- Covers an infrared emitter or receiver in a toy robot's chest. It lets 940 nm light through and hides what lies behind.
- Datum: face of the circuit board, on the sensor's axis.
- Opaque sleeve around it, standing on the board: 9.6 mm bore that narrows to 9.4 mm at 4.9 mm, then 7.7 mm bore that narrows to 7.5 mm at 9.7 mm, then a 1 mm lip with a 6.6 mm mouth.
- Inside it: a 3 mm LED, 5.2 mm high with a 3.8 mm collar, or a receiver 5.6 × 3.6 × 3.4 mm with a small dome on top. The same window serves both.
- Fingertips press on it; the board can carry the push. Nothing may stand out of the mouth.
- Three a robot, 450,000 a year.

Light must pass and a fingertip must not break it, so I choose polycarbonate, injection moulded, and smoked with a dye that passes 940 nm; carbon black would stop it. Sleeve and board already enclose the space, so the window needs no clip or glue: a skirt stands on the board and a shoulder lies 0.1 mm under the lip.

The skirt is stepped like the sleeve. Its foot is 9.2 mm outside and 7.2 mm inside, which clears the receiver's 6.7 mm diagonal; above the step it narrows to 7.3 mm. Skirt walls are 1 mm and the lens about 1.2 mm, near enough alike to fill evenly.

The lens is slightly domed and ends at 10.2 mm, half a millimetre below the sleeve's rim. A push on it runs straight down the skirt into the board. The part is round and hollow from below, so it leaves a plain two-part mould, gated at the end of the skirt where nobody sees it.

The model, in build123d:

```python
"""Sensor window. A dark lens on a stepped skirt; it is shut in between the chest board and the lip of its sleeve."""

from build123d import *

FIT = 0.1  # a side, where one moulding locates in another
PLAY = 0.2  # the wider gap, round the foot and under the sleeve's step
SENSOR_TOP = 31.2
SENSOR_BORE, SENSOR_MOUTH_D, SENSOR_LIP = 7.5, 6.6, 1
SENSOR_FOOT_D = 11.8
SENSOR_FOOT_H = 6
SENSOR_WALL = 1.1
LENS_T = 1
CHEST_BOARD_Z = 21


def sensor_top():
    return SENSOR_TOP - CHEST_BOARD_Z + 0.5


r, foot, eye = SENSOR_BORE / 2 - FIT, SENSOR_FOOT_D / 2 - SENSOR_WALL - PLAY, SENSOR_MOUTH_D / 2 - FIT
step, top = SENSOR_FOOT_H - SENSOR_WALL - PLAY, sensor_top() - SENSOR_LIP - FIT
with BuildPart() as window:
    with BuildSketch(Plane.XZ):
        with BuildLine():
            Polyline((0, top + 0.6), (0, top + 0.4 - LENS_T), (r - LENS_T, top - LENS_T), (r + FIT - LENS_T, step - LENS_T), (foot - FIT - LENS_T, step - LENS_T), (foot - LENS_T, 0),
                     (foot, 0), (foot - FIT, step), (r + FIT, step), (r, top - PLAY), (r - PLAY, top), (eye, top))
            TangentArc((0, top + 0.6), (eye, top), tangent=(1, 0))
        make_face()
    revolve(axis=Axis.Z)

result = window.part
```
